The three wrist joints of our robot arm all use servos with the same output, and each turns a plastic part. Design one drive disc for all three: 9,000 a year.

From the disc's outer face as z = 0, the servo's shoulder is at z = -5, 6.5 across. On it stands a 25-tooth spline, 4.95 across, up to z = -2.2, with an M2 thread in the middle.

The plastic parts lie on z = 0. Each has radial slots on an 11.3 mm circle at 90° spacing, for screws with 2.5 mm shoulders. Two parts have four slots; the third has only three, because a lead takes the fourth place. One part also has a round recess over the disc, 15.2 across and 1.2 deep. At the tightest joint, the shell round the servo leaves a hole of 15.8.

Highest torque is 0.7 N m, reversing. Nothing may stand above z = 0 except the screws that hold the plastic.

One disc for three joints means 9,000 a year, enough for a bar-fed lathe. Spline and threads have to survive reversing torque, so it is 6061-T6 aluminium. At 0.7 N m the teeth see about 300 N over 17.5 mm², or 17 MPa.

The disc is 15 mm across: 0.1 mm a side inside the recess and 0.4 mm inside the shell. It is 3.5 mm thick, with an 8 mm hub behind that reaches the servo's shoulder at 5 mm.

Four M2 threads lie on the 11.3 mm circle; the part with three slots leaves one empty. Each thread starts below a counterbore, 2.5 mm wide and 0.5 mm deep. The screw's shoulder seats there on metal, so the joint stays tight even if the plastic creeps. With three screws each carries 0.7 / (3 × 0.00565) = 41 N.

The centre screw and its washer sit in a recess 6.4 mm wide and 2.1 mm deep. Its floor is 0.1 mm above the spline's end, so the screw clamps the disc and not the spline.

CAD program (FreeCAD, mm):

```python
"""Small horn."""

from math import cos, radians, sin

import FreeCAD as App
import Part
from FreeCAD import Vector

SMALL = dict(spline_d=4.95, horn_d=15, horn=5, hub_d=8, recess_d=6.4, recess=2.1, bolt=2, bolt_r=5.65, shoulder_d=2.5)
SPLINE_TEETH = 25
SPLINE_DEPTH = 0.25
HORN_HUB = 1.5
SHOULDER_SINK = 0.5


def polar(r, angle, z=0):
    return Vector(r * cos(radians(angle)), r * sin(radians(angle)), z)


def spline(d, z):
    """The corners of a 25-tooth servo spline."""
    return [polar(d / 2 - SPLINE_DEPTH * (k % 2), 180 * k / SPLINE_TEETH, z) for k in range(2 * SPLINE_TEETH)]


def turning(profile):
    """Revolves a profile of (r, z) about z."""
    points = [Vector(r, 0, z) for r, z in profile]
    face = Part.Face(Part.makePolygon(points + points[:1]))
    return face.revolve(Vector(0, 0, 0), Vector(0, 0, 1), 360)


EDGE = 0.3


def horn_rim(servo):
    """The (r, z) of a horn's outside, from its face to the back of its disc."""
    r, back = servo["horn_d"] / 2, HORN_HUB - servo["horn"]
    return [(r - EDGE, 0), (r, -EDGE), (r, back)]


servo = SMALL

hub_r = servo["hub_d"] / 2
horn = turning([(0, 0), *horn_rim(servo), (hub_r, HORN_HUB - servo["horn"]), (hub_r, -servo["horn"]), (0, -servo["horn"])])
horn = horn.cut(Part.makeCylinder(servo["recess_d"] / 2, servo["recess"], Vector(0, 0, -servo["recess"])))

corners = spline(servo["spline_d"], -servo["horn"])
socket = Part.Face(Part.makePolygon(corners + corners[:1])).extrude(Vector(0, 0, servo["horn"]))
horn = horn.cut(socket)

for angle in (45, 135, 225, 315):
    hole = Part.makeCylinder(servo["bolt"] / 2, servo["horn"], polar(servo["bolt_r"], angle, -servo["horn"]))
    shoulder = Part.makeCylinder(servo["shoulder_d"] / 2, SHOULDER_SINK, polar(servo["bolt_r"], angle, -SHOULDER_SINK))
    horn = horn.cut(hole).cut(shoulder)

result = horn.removeSplitter()
Part.show(result)
```
